- Two ball bearings carry a gear on a fixed 15 mm post. This part holds their inner rings apart.
- Distance between the facing inner rings: 20.0 mm. Each ring is 15 mm inside and 17.9 mm outside, and its corner at the bore is rounded by 0.3 mm.
- The post's screw squeezes ring, spacer and ring together with about 4 kN.
- The gear turns round the part, with a bore of 17.6 mm at its narrowest. Its two shoulders, which lie between the bearings' outer rings, are 19.9 mm apart.
- Greased, indoors.
- 400 a year.

The clamp goes straight through this part, while a gear spins only a little outside it, so the wall has to fit between 15 and 17.6 mm and still carry 4 kN.

A bore of 15.2 mm slides over the post. An outside of 17 mm leaves 0.3 mm all round to the turning gear and stays within the inner rings' faces. With chamfers of only 0.1 mm, the end faces reach out to 16.8 mm. The rings' rounded corners leave them bearing from 15.6 mm, on π/4 × (16.8² − 15.6²) = 30.5 mm². The clamp then presses with 4000 / 30.5 = 131 MPa, just under half the 276 MPa yield of 6061-T6, so nothing stronger is needed.

The length is 20.0 mm, because it decides whether the bearings run free or are pinched sideways. The gear's shoulders keep the outer rings at least 19.9 mm apart, and a shorter spacer would pinch the bearings, so the length is to be held within ±0.03 mm. The tube is drilled from bar and faced to that length on the lathe.

CAD program (CadQuery, mm):

```python
"""Post spacer."""

import cadquery as cq

POST_BEARING_BORE = 15
POST_BEARING_WIDTH = 5
DRIVE_GEAR_WIDTH = 7.5
HUB_GEAR_H = 14.3
DRIVE_GEAR_H = 36.8
SLEEVE_EDGE = 0.1
POST_SPACER_D = 17
HUB_L = DRIVE_GEAR_H - HUB_GEAR_H
DOUBLE_GEAR_L = HUB_L + DRIVE_GEAR_WIDTH
POST_SPACER_L = DOUBLE_GEAR_L - 2 * POST_BEARING_WIDTH

result = (
    cq.Workplane("XY")
    .circle(POST_SPACER_D / 2)
    .circle((POST_BEARING_BORE + 0.2) / 2)
    .extrude(POST_SPACER_L)
    .edges("%CIRCLE")
    .chamfer(SLEEVE_EDGE)
)
```
